Background: the upper cover round an indoor robot's tail hides two Wi-Fi antennas and the ends of the frame. Sizes are from the floor under the drive axle's middle, y rearward.

- Antennas stand at x ±203, y 210, up to z 294, and must not be screened.
- The deck above is 480 mm wide, ends at y 250 with 20 mm corners, and has its underside at z 310. The cover should follow its outline.
- The cover below ends at z 235; side panels end at y 214.
- Posts with outer faces at x ±237 take M4 screws at y 222.5, z 246 and 266.
- Two ribs, 4 mm thick, are glued inside, along its top and bottom edges.
- Dark and glossy, to match the front.
- Yearly need: 100.

Metal would screen the antennas, so the cover is plastic. Smoked acrylic is dark and glossy through its whole thickness and needs no paint, and it glues well to the ribs.

I cut it from 3 mm sheet and bend it hot over a form at the two corners. With a 20 mm outer radius it follows the deck's edge, and its inner faces then lie flat on the posts. A vacuum-formed cover would need a tool and gain nothing on so plain a shape.

The band is 73 mm high, from z 236 to 309, and leaves 1 mm to the deck and 1 mm to the cover below. The deck can therefore load the frame without touching the acrylic, which cracks easily. Its sides end at y 215, 1 mm behind the panels.

Two 4.5 mm holes a side take the screws. They lie in the lower half, where the posts are.

CAD program (CadQuery, mm):

```python
"""Rear visor."""

import cadquery as cq

HALF = 240
TAIL = 250
CORNER = 20
WALL = 3  # plastic covers
REAR_SEAM = 215
DECK_GAP = 1
DECK_Z = 310
VISOR_Z = 236
POST_L = 30
REAR_VISOR_SCREW_Z = (246, 266)
CLEAR = {3: 3.4, 4: 4.5, 5: 5.5, 6: 6.6, 8: 9}
COVER_TOP = DECK_Z - DECK_GAP
REAR_SCREW_Y = REAR_SEAM + POST_L / 4


def plan(inset=0):
    """The body's outline behind the rear seam, inset all round, at the visor's height."""
    return (
        cq.Workplane("XY", origin=(0, REAR_SEAM, VISOR_Z))
        .box(
            2 * (HALF - inset),
            TAIL - inset - REAR_SEAM,
            COVER_TOP - VISOR_Z,
            centered=(True, False, False),
        )
        .edges("|Z and >Y")
        .fillet(CORNER - inset)
    )


screws = (
    cq.Workplane("YZ")
    .pushPoints([(REAR_SCREW_Y, z) for z in REAR_VISOR_SCREW_Z])
    .circle(CLEAR[4] / 2)
    .extrude(2 * HALF, both=True)
)

visor = plan().cut(plan(WALL)).cut(screws)

result = visor
```
